An air cylinder has ports on both sides, and the user pipes only one. The spare ports need a closure that can be moved to the other side.

What it meets, measured in from the cylinder's side face:
- an M5 x 0.8 thread, 5.2 mm deep;
- below it a plain 4.2 mm hole with a flat floor at 6.5 mm;
- a 2.5 mm air hole in the middle of that floor.

What it must do:
- hold 1.05 MPa without leaking;
- stay below the side face, since cylinders are mounted side by side;
- come out with a common hand tool, and resist rust.

Two are used in each cylinder, so 40,000 a year.

A straight M5 thread leaks along its helix, so the seal has to be made at the floor. A plain screw with thread to its end would jam in the tap's run-out before it got there. I therefore give the plug a smooth tip, 3.8 mm across, which passes through the 4.2 mm hole and tightens on the floor. It overlaps the air hole by 0.65 mm all round. Sealant in the thread backs it up.

The plug is 6 mm long and ends 0.5 mm below the side face. Its thread takes up the first 3.5 mm, so 1.2 mm of tapped hole is still free when the tip seats.

A 2.5 mm hexagon socket, 2 mm deep, takes a common key. The shape suits cold heading in C10C: the tip is extruded, the socket sunk and the thread rolled, with hardly any waste. Nickel plating keeps off rust.

The model, in FreeCAD:

```python
"""Port plug. z = 0 is the socket's face, 0.5 mm below the cylinder's side face; the tip points to -z."""

import math

import FreeCAD as App
import Part
from FreeCAD import Vector

SINK = 0.4
PLUG_L = 6
PLUG_THREAD = 3.5
SOCKET_AF, SOCKET_DEPTH, SOCKET_MOUTH, TIP_D = 2.5, 2, 3.2, 3.8
SET_M = 5


def turned(*outline):
    """Revolves an outline of (diameter, z) about z."""
    points = [Vector(d / 2, 0, z) for d, z in outline]
    section = Part.Face(Part.makePolygon(points + points[:1]))
    return section.revolve(Vector(0, 0, 0), Vector(0, 0, 1), 360)


def hex_socket(z, depth):
    radius = SOCKET_AF / 2 / math.cos(math.pi / 6)
    points = [Vector(radius * math.cos(i * math.pi / 3), radius * math.sin(i * math.pi / 3), z)
              for i in range(6)]
    return Part.Face(Part.makePolygon(points + points[:1])).extrude(Vector(0, 0, -depth))


length = PLUG_L
thread = PLUG_THREAD

cone = (SET_M - TIP_D) / 2
screw = turned((0, -length), (TIP_D, -length), (TIP_D, -thread), (SET_M, cone - thread), (SET_M, -SINK),
               (SET_M - 2 * SINK, 0), (SOCKET_MOUTH, 0), (0, -SOCKET_MOUTH / 2))
screw = screw.cut(hex_socket(0, SOCKET_DEPTH))

result = screw
Part.show(result)
```
